This is the front half of a 21 cm toy robot's trunk; 100,000 are needed a year. In mm (x from the middle, y back from the seam, z above the floor), it meets the back half's screw tubes, seating at y −10 in sockets 4.8 wide and 0.8 deep, at ±36.9/98.8 and ±11.5/138.5; a 1.8 thick head floor at z 148.2 with a 34.4 × 26.2 opening; 13 mm shoulder journals at y 0, z 133.5, between faces at x 27.6 and 31.2; 6.6 mm leg trunnions at y 0, z 78; leg and hip parts that rise through the trunk's underside between x 6.8 and 27 on each side, and rock as far forward as y −10.6, with the motor's leads beside them, out to about x 29.5; hip-frame tabs 2.8 × 7.8 at x 11, z 79, y −17 to −21; boards at y −20.5 with holes at ±20.5/117.3 and ±12/92.6; an 8 mm microphone boot at z 120.6; a 15.4 × 9.6 sensor block at z 92.6; and 2.4 mm trim pegs at ±8.5/126.4 and 0/77.5, 83.5. Both halves together bear 110 N down or 70 N up at the neck, and 70 N on any limb.

Everything this half holds arrives from in front or behind, or is halved by the seam, so I let every seat open along y. An ABS moulding then needs no side slide.

- **Shell:** 1.8 mm walls, with webs that tie the waist bosses to the sides.
- **Shoulders:** the faces are 3.6 mm apart, so the wall thickens to 3.2 mm and leaves 0.2 mm on each side. It takes the moment of a pulled arm. The half holes are 13.3 mm.
- **Neck:** a ledge at z 148.2 carries the press on the head. A flange at 150.25 takes the pull, and is 2.3 mm thick over its middle part.
- **Hip frames:** closed sockets with flared mouths, so that the tabs find their way in.
- **Trunnions:** 6.95 mm half holes, which let the legs rock.
- **Microphone:** a round seat behind a 1.8 mm pinhole.
- **Screws:** 4.6 mm bosses that enter the back half's tubes by 0.8 mm and so line up the shells.

The model, in FreeCAD:

```python
"""Torso front."""

import math
import FreeCAD as App
import Part
from FreeCAD import Vector

WALL = 1.8
THIN_WALL = 1.4
RIB = 1.2
DRAFT = 1.0
BOSS_DRAFT = 0.6
GAP = 0.1
PILOT_D = 1.8
BOSS_D = 4.6
LEAD_IN = 0.5
HEAD_FLOOR = 148.2
PINHOLE_D = 1.8
SKIRT_Z, TORSO_TOP = 71.7, 146.2
WAIST_X, CHEST_X = 43, 31
TORSO = [(WAIST_X, SKIRT_Z, 2.5), (WAIST_X, 105.5, 3), (CHEST_X, 113.5, 1), (CHEST_X, TORSO_TOP, 2.5)]
TORSO_FACE = [(38.5, 72.4, 2.5), (38.5, 105, 3), (26, 112.8, 1), (18, 144.5, 2.5)]
TORSO_CREASE_Y, TORSO_FACE_Y = -14, -33
BELLY_Y, BELLY_Z, BELLY_R = -30.5, 108, 130
NECK_HALF = (17, 13)
NECK_LEDGE = 1.5  # the head's floor rests on it
WAIST_SCREW = (36.9, 98.8)
YOKE_SCREW = (11.5, 138.5)  # the upper pair of screws
TORSO_JOINT_Y = -10
KEEL_HALF, KEEL_Z, KEEL_Y = 5, 66, 14
PEG_D = 2.4
BEZEL_PEG = (8.5, 126.4)
MIC_Z, MIC_Y = 120.6, -27.4
BOOT_D = 8
BOOT_HEIGHT = 4
SENSOR_HALF, SENSOR_Z, SENSOR_Y = 7.7, (87.8, 97.4), -34.4
SENSOR_SEAT_Y = -26.2
SENSOR_SCREW_X = 12
CROTCH_PEGS = (77.5, 83.5)
BOARD_Y = -20.5  # the front face of the main and sensor boards
MAIN_BOARD_Z = 117.3
MAIN_SCREW_X = 20.5
LEG_IN = 6.8
HIP_Z = 78
TRUNNION_D = 6.6
FRAME_X, FRAME_T = 9.6, 2.8
FRAME_SEAT_Y = -17
FRAME_SEAT_Z = 79
SHOULDER_Z = 133.5
JOURNAL_D = 13
SHOULDER_WALL = 3.2  # the side wall in which the shoulder's journal turns


def point(axis, at, spot):
    """A spot on the plane square to the x or y axis, at that coordinate."""
    return Vector(at, spot[0], spot[1]) if axis == "x" else Vector(spot[0], at, spot[1])


def both(half):
    """A symmetric outline from its right half, listed upward."""
    return [*half, *((-p[0], *p[1:]) for p in reversed(half))]


def pair(spot):
    return [spot, (-spot[0], spot[1])]


def rect(a0, a1, b0, b1, radius=0):
    return [(a0, b0, radius), (a1, b0, radius), (a1, b1, radius), (a0, b1, radius)]


def polar(start, length, angle):
    return start[0] + length * math.cos(math.radians(angle)), start[1] + length * math.sin(math.radians(angle))


def strip(start, end, width):
    """The outline of a straight web between two spots."""
    angle = math.degrees(math.atan2(end[1] - start[1], end[0] - start[0]))
    return [polar(spot, width / 2, angle + turn) for spot, turn in ((start, -90), (end, -90), (end, 90), (start, 90))]


def rise(length, angle=DRAFT):
    return abs(length) * math.tan(math.radians(angle))


def corners(outline):
    """Each corner with its radius and the directions that arrive and leave."""
    spots = [Vector(p[0], p[1], 0) for p in outline]
    for k, p in enumerate(outline):
        arrives = (spots[k] - spots[k - 1]).normalize()
        leaves = (spots[(k + 1) % len(spots)] - spots[k]).normalize()
        yield spots[k], p[2] if len(p) > 2 else 0, arrives, leaves


def inset(outline, by):
    """The outline moved inward."""
    moved = []
    for spot, radius, arrives, leaves in corners(outline):
        new = spot + Vector(0, 0, by).cross(arrives + leaves) * (1 / (1 + arrives.dot(leaves)))
        moved.append((new.x, new.y, radius and max(radius - by * math.copysign(1, arrives.cross(leaves).z), 0.5)))
    return moved


def profile(axis, at, outline):
    """The outline as a wire of lines and arcs."""
    bends = []
    for spot, radius, arrives, leaves in corners(outline):
        half = math.acos(min(arrives.dot(leaves), 1)) / 2
        run = radius * math.tan(half)
        middle = spot
        if radius:
            middle = spot + (leaves - arrives).normalize() * (radius / math.cos(half) - radius)
        bends.append([point(axis, at, p) for p in (spot - arrives * run, middle, spot + leaves * run)])
    edges = []
    for (start, middle, end), following in zip(bends, bends[1:] + bends[:1]):
        if (end - start).Length > 1e-6:
            edges.append(Part.Arc(start, middle, end).toShape())
        edges.append(Part.LineSegment(end, following[0]).toShape())
    return Part.Wire(edges)


def skin(axis, *sections):
    """A faceted body through (place, outline) sections."""
    return Part.makeLoft([profile(axis, at, outline) for at, outline in sections], True, True)


def slab(axis, start, end, outline, lean=0):
    """An outline extruded along an axis; its sides lean in from the start by the draft angle."""
    return skin(axis, (start, outline), (end, inset(outline, rise(end - start, lean))))


def rod(axis, start, end, spot, d, lean=0):
    """A boss, peg or hole along an axis, d across at its start."""
    base = point(axis, start, spot)
    way = point(axis, end, spot) - base
    if lean:
        return Part.makeCone(d / 2, d / 2 - rise(way.Length, lean), way.Length, base, way)
    return Part.makeCylinder(d / 2, way.Length, base, way)


def post(axis, tip, root, spot, d):
    """A drafted boss, d across at its tip."""
    return rod(axis, tip, root, spot, d, -BOSS_DRAFT)


def pilot(axis, mouth, floor, spot, d=PILOT_D):
    """The pilot hole of a tapping screw, with its lead-in."""
    way = math.copysign(1, floor - mouth)
    return rod(axis, mouth, floor, spot, d, BOSS_DRAFT).fuse(rod(axis, mouth, mouth + way * 0.3, spot, d + 0.6, 45))


def within(body, *features):
    """Bosses and ribs, ended where they run into a wall."""
    return [solid for feature in features for solid in feature.common(body).Solids]


def mirrored(part):
    return part.mirror(Vector(0, 0, 0), Vector(1, 0, 0))


def belly(depth=0.0):
    """The ball that crowns the torso's front."""
    return Part.makeSphere(BELLY_R - depth, Vector(0, BELLY_Y + BELLY_R, BELLY_Z))


def torso_half(wall=0.0):
    body = skin("y",
                (0, inset(both(TORSO), wall)),
                (TORSO_CREASE_Y + wall / 4, inset(both(TORSO), wall + rise(TORSO_CREASE_Y))),
                (TORSO_FACE_Y, inset(both(TORSO_FACE), wall * 1.1)))
    return body.common(belly(wall))


def keel_room():
    return slab("y", 0, WALL - KEEL_Y, rect(WALL - KEEL_HALF, KEEL_HALF - WALL, KEEL_Z + WALL, SKIRT_Z + 4), DRAFT)


def torso_shell():
    """Half the torso with the keel between the legs, the thick walls that bear the shoulders, and the neck, whose flange is thick where it takes a pull on the head."""
    (x, y), armpit, inner = NECK_HALF, TORSO[2][1], CHEST_X - SHOULDER_WALL
    pad = slab("y", 0, -30, [(CHEST_X - RIB, armpit), (CHEST_X, armpit), (CHEST_X, TORSO_TOP), (inner, TORSO_TOP), (inner, armpit + 6)], -BOSS_DRAFT)
    flange_z = HEAD_FLOOR + WALL + 0.25
    shell = torso_half().multiFuse([
        slab("y", 0, -y, rect(-x, x, TORSO_TOP - 1, flange_z + 1), DRAFT),
        slab("y", 0, -(y + NECK_LEDGE), rect(-x - NECK_LEDGE, x + NECK_LEDGE, TORSO_TOP - 1, HEAD_FLOOR), BOSS_DRAFT),
        slab("y", 0, -(y + 2), rect(-x - 1.6, x + 1.6, flange_z, flange_z + THIN_WALL), BOSS_DRAFT),
        slab("y", 0, -(y + 2), rect(2.5 - x, x - 2.5, flange_z, flange_z + 2.3), BOSS_DRAFT),
        slab("y", 0, -KEEL_Y, rect(-KEEL_HALF, KEEL_HALF, KEEL_Z, SKIRT_Z + 1, 0.8), DRAFT),
    ]).removeSplitter()
    shell = shell.cut(torso_half(WALL)).cut(keel_room())
    return shell.multiFuse(within(torso_half(WALL / 2), pad, mirrored(pad))).removeSplitter()


def torso_notches():
    """The openings that the seam halves: neck, legs, shoulders and the legs' trunnions."""
    x, y = NECK_HALF
    notches = [slab("y", 0, WALL - y, rect(WALL - x, x - WALL, TORSO_TOP - 4, HEAD_FLOOR + 6), DRAFT)]
    for way in (1, -1):
        notches += [slab("y", 0, -11, rect(*sorted((way * (LEG_IN - 0.6), way * 30)), SKIRT_Z - 2, SKIRT_Z + 3), DRAFT),
                    rod("x", way * (CHEST_X - 5), way * (CHEST_X + 2), (0, SHOULDER_Z), JOURNAL_D + 0.3),
                    rod("x", way * (WAIST_X - 3), way * (WAIST_X + 2), (0, HIP_Z), TRUNNION_D + 3.5 * GAP)]
    return notches


def frame_seats():
    """Sockets for the tabs of the two hip frames, with flared mouths."""
    mouth = FRAME_SEAT_Y
    for way in (1, -1):
        x0, x1 = sorted((way * (FRAME_X - GAP), way * (FRAME_X + FRAME_T + GAP)))
        room = rect(x0, x1, FRAME_SEAT_Z - 4, FRAME_SEAT_Z + 4)
        hollows = [slab("y", mouth, -35, room, BOSS_DRAFT), slab("y", mouth, mouth - 1.2, inset(room, -LEAD_IN), 30)]
        yield slab("y", mouth, -35, rect(x0 - RIB, x1 + RIB, SKIRT_Z, FRAME_SEAT_Z + 4 + RIB), -BOSS_DRAFT).cut(hollows)


def torso_screw_spots():
    return [*pair(WAIST_SCREW), *pair(YOKE_SCREW)]


def waist_webs(tip, root, width):
    return [slab("y", tip, root, strip(spot, (1.3 * spot[0], spot[1]), width), -BOSS_DRAFT) for spot in pair(WAIST_SCREW)]


def sensor_outline(grow=0.0):
    return inset(rect(-SENSOR_HALF, SENSOR_HALF, *SENSOR_Z, 1.2), -grow)


def sensor_window():
    return slab("y", SENSOR_SEAT_Y, -31, sensor_outline(GAP), BOSS_DRAFT)


def board_screw_spots():
    return [*pair((MAIN_SCREW_X, MAIN_BOARD_Z)), *pair((SENSOR_SCREW_X, sum(SENSOR_Z) / 2))]


hood = slab("y", -29, -36, rect(-SENSOR_HALF, SENSOR_HALF, SENSOR_Z[1] + 2 * GAP, SENSOR_Z[1] + 4, 0.8), 2)
hood = hood.common(slab("x", -10, 10, [(SENSOR_Y, 90), (-28, 90), (-28, 102.5), (SENSOR_Y + 0.4, 100, 1.5)]))
part = torso_shell().fuse(hood).removeSplitter()

bosses = [post("y", TORSO_JOINT_Y, -35, spot, BOSS_D) for spot in torso_screw_spots()]
bosses += [post("y", BOARD_Y, -35, spot, BOSS_D) for spot in board_screw_spots()]
mic_seat = post("y", MIC_Y + BOOT_HEIGHT + 0.2, -35, (0, MIC_Z), BOOT_D + 2 * RIB).cut(post("y", MIC_Y, -20, (0, MIC_Z), BOOT_D - 0.2))
sensor_seat = slab("y", SENSOR_SEAT_Y, -35, sensor_outline(2.4), -DRAFT)
part = part.multiFuse(within(torso_half(WALL / 2), *bosses, *waist_webs(TORSO_JOINT_Y - 2, -35, RIB), *frame_seats(), mic_seat, sensor_seat)).removeSplitter()

part = part.cut([*torso_notches(), sensor_window()])
pilots = [pilot("y", TORSO_JOINT_Y, -22.4, spot) for spot in torso_screw_spots()]
pilots += [pilot("y", BOARD_Y, -27.2, spot) for spot in board_screw_spots()]
part = part.cut(pilots)

holes = [rod("y", -22, -32, (0, MIC_Z), PINHOLE_D)]
holes += [rod("y", -22, -32, spot, PEG_D + 0.1) for spot in (*pair(BEZEL_PEG), *((0, z) for z in CROTCH_PEGS))]
part = part.cut(holes)

result = part.removeSplitter()
Part.show(result)
```
